Upright wind plates stand on the domed plastic shell of a flying camera. A small foot must join a plate to the shell, which may not be drilled there.

- Shell: painted ABS, with a spherical crown of 348 mm radius.
- Plate: 3 mm thick, standing on the shell's axis. Its M4 x 8 button screw lies 72 mm from the axis and about 11.5 mm above the skin. The foot stands against one side of the plate.
- Wind puts 5 N across the plate on each foot, about 40 mm above the skin.
- The plate comes off for transport, so the thread must last.
- Rain and sun, -10 to +40 °C.
- Forty a year.

Forty small blocks a year don't pay for a mould, so I print them. ASA stands the sun and bonds well to a painted ABS shell once the paint is keyed.

The foot is 20 mm long and 10 mm thick. Its base is one flat cut, tilted 12 degrees to lie on the crown at that radius. Over so small a base the sphere falls away by only about 0.2 mm, which the adhesive fills. The wind's 5 N at 40 mm makes 0.2 N m; on a 20 x 10 mm bond that is 0.6 MPa.

The screw meets a melted-in M4 insert, which outlasts a thread in plastic. Its hole is 5 mm across and 8 mm deep, with 2 mm of wall behind.

It prints upside down, on its flat top. The 3 mm chamfers there rise at 45 degrees and need no support, and the tilted base comes last.

The part in CadQuery (millimetres):

```python
"""Fin foot. Bonded on the shell's crown; a fin is screwed to its side.

The origin is on the screw's axis, in the middle of the fin's thickness; x points away from the shell's axis, and z up.
Heights in SHELL and FIN_SCREW count from a level 718 mm below the crown's top.
"""

from math import sqrt
import cadquery as cq

SHELL = ((172, 453), (152, 683), 18, 718)
FIN_THICK = 3
FIN_SCREW = (72, 722)


def crown_radius(cover):
    _, (shoulder_r, shoulder_z), _, crown = cover
    return (shoulder_r**2 + (crown - shoulder_z) ** 2) / (2 * abs(crown - shoulder_z))


sphere, (x, z), y = crown_radius(SHELL), FIN_SCREW, FIN_THICK / 2 + 5
rise = sqrt(sphere**2 - x**2 - y**2)

crown = cq.Plane(origin=(0, y, SHELL[3] - sphere + rise - z + 0.02), normal=(x, y, rise))
below = cq.Workplane(crown).rect(60, 60).extrude(-30)
hole = cq.Workplane("XZ", origin=(0, FIN_THICK / 2, 0)).circle(5 / 2).extrude(-8)

result = (
    cq.Workplane("XY", origin=(0, FIN_THICK / 2, 6 - 26))
    .box(20, 10, 26, centered=(True, False, False))
    .faces(">Z")
    .edges("|Y")
    .chamfer(3)
    .cut(below)
    .cut(hole)
)
```
